This plate is the backbone of a small four-rotor racing craft and carries its motors, boards, camera cage and, strapped below, a 45 g battery. From the centre of the motor square, with +y toward the tail, the motor axes lie 55 mm out on the diagonals, each with four M2 screws on a 9 mm circle and a 3 mm shaft clip below its face; the boards use M2 screws on a 20 mm square centred at y 5; posts take M2 screws at (±14, -15) and (0, 26.3); 1.5 mm camera plates enter with 5.4 mm tabs at x ±10.25, y -24; a 16 mm wide camera board swings 0.1 mm above the upper face, forward of y -28; and the strap measures 10 × 0.8 mm. Each motor lifts 1.5 N and may take a 100 N crash blow, the shop has no carbon-fibre sheet, and 5,000 are needed yearly.

Motors, boards and posts bolt to one flat face, so one routed plate does the job without joints at the arms. With carbon ruled out I use 3 mm glass-epoxy laminate, routed with the arms along the weave; they lie at right angles, so one sheet set at 45° suits all four.

The rear arms, the worse pair, are about 6.8 mm wide at the root, 29 mm from the motor axis. At 3 mm thick the root has 6.8 × 3² / 6 = 10.2 mm³, and thrust stresses it to 1.5 × 29 / 10.2 = 4 MPa. The crash blow gives 100 × 29 / 10.2 = 284 MPa against a strength near 340 along the weave, so an arm holds 340 × 10.2 / 29 = 120 N. That is still the plate's weak point, and it sets both material and thickness: at 2.5 mm the root would have only 7.1 mm³, and an arm would break at 83 N in glass-epoxy and at roughly 24 N in phenolic laminate, whose strength is near 100 MPa. The price is mass: the plate weighs about 16 g, against 10 g in 2.5 mm phenolic. I ask the motor's designer for M2 screws 5 mm long, 0.5 mm more than a 2.5 mm plate would need, so that they keep 2 mm of thread in the motor.

The arms widen to 16.5 mm pads under the motors, each with a 4.5 mm hole that clears the shaft clip. The nose is notched 17 mm wide under the swinging camera board. Tab slots are 0.1 mm over size, with relieved corners because the cutter is round. Two 12 × 2 mm slots pass the strap, and a window between them saves mass.

CAD program (build123d, mm):

```python
"""Bottom plate."""

import math
from build123d import *

SIDES = (-1, 1)
M2_CLEAR = 2.1
WHEELBASE = 110
ARM = WHEELBASE / 2
BOTTOM_T = 3  # glass-epoxy, its weave along the arms, at 45 degrees to x and y
CHEEK_T = 1.5
REAR_POST_Y = 26.3
POSTS = [(-14, -15), (14, -15), (0, REAR_POST_Y)]
BAY = 19  # micro camera standard
CHEEK_X = (BAY + CHEEK_T) / 2
TAB_L, TAB_PLAY, RELIEF_D = 5.4, 0.1, 1.1
BOTTOM_TAB_Y = -24
ARM_HALF = [(30, 3.3, 40), (45.5, 3.4, 8), (51.5, 8.3, 6), (59, 8.2, 6), (63.4, 3.4, 6)]  # along the arm, across it, radius
TAIL_HALF = [(4.5, 31, 3), (9, 27, 6), (13.6, 18.4, 3)]
WAIST = [(15.4, 10.4, 10), (15.4, -10.4, 10)]
NOSE_NOTCH_X = 8.5  # the camera's bare rear board swings just above this notch
NOSE_HALF = [(14, -19, 3), (13.4, -29, 3), (NOSE_NOTCH_X, -33.6, 1), (NOSE_NOTCH_X, -28, 2)]
STRAP_SLOT = (12, 2)
STRAP_X = 11
BELLY_WINDOW, PAD_R = (10, 17), 3
MOTOR_PCD, CLIP_RELIEF = 9, 4.5  # 11xx motor face, 4 x M2
STACK_Y = 5
STACK_PITCH = 20
STACK_HOLES = [(i * STACK_PITCH / 2, j * STACK_PITCH / 2) for i in SIDES for j in SIDES]


def polar(radius, angle):
    return radius * math.cos(math.radians(angle)), radius * math.sin(math.radians(angle))


def rounded(corners):
    """A face from corners (x, y, radius)."""
    with BuildSketch() as sketch:
        with BuildLine():
            FilletPolyline([c[:2] for c in corners], radius=[c[2] for c in corners], close=True)
        make_face()
    face = sketch.face()
    return face if face.normal_at().Z > 0 else -face


def other_side(corners):
    return [(-x, y, r) for x, y, r in reversed(corners) if x]


def tab_slot():
    """The slot for a camera plate's tab, with its corners relieved sideways."""
    with BuildSketch() as sketch:
        Rectangle(CHEEK_T + TAB_PLAY, TAB_L + TAB_PLAY)
        with GridLocations(1, TAB_L + TAB_PLAY - RELIEF_D, 1, 2):
            SlotOverall(CHEEK_T + TAB_PLAY + RELIEF_D, RELIEF_D)
    return sketch.sketch


def arm_corners(angle):
    """Clockwise round one arm and its motor pad."""
    edge = ARM_HALF + [(along, -across, r) for along, across, r in reversed(ARM_HALF)]
    c, s = polar(1, angle)
    return [(along * c - across * s, along * s + across * c, r) for along, across, r in edge]


MOTOR_HOLES = [polar(MOTOR_PCD / 2, 45 + 90 * k) for k in range(4)]

half = TAIL_HALF + arm_corners(45) + WAIST + arm_corners(-45) + NOSE_HALF
outline, slot = rounded(half + other_side(half)), tab_slot()
with BuildPart() as part:
    with BuildSketch():
        add(outline)
        with Locations((0, STACK_Y)):
            RectangleRounded(*BELLY_WINDOW, PAD_R, mode=Mode.SUBTRACT)
            with GridLocations(2 * STRAP_X, 1, 2, 1):
                SlotOverall(*STRAP_SLOT, rotation=90, mode=Mode.SUBTRACT)
        with Locations([(side * CHEEK_X, BOTTOM_TAB_Y) for side in SIDES]):
            add(slot, mode=Mode.SUBTRACT)
    extrude(amount=BOTTOM_T)
    with PolarLocations(ARM, 4, 45):
        Hole(CLIP_RELIEF / 2)
        with Locations(MOTOR_HOLES):
            Hole(M2_CLEAR / 2)
    with Locations(POSTS + [(x, y + STACK_Y) for x, y in STACK_HOLES]):
        Hole(M2_CLEAR / 2)

result = part.part
```
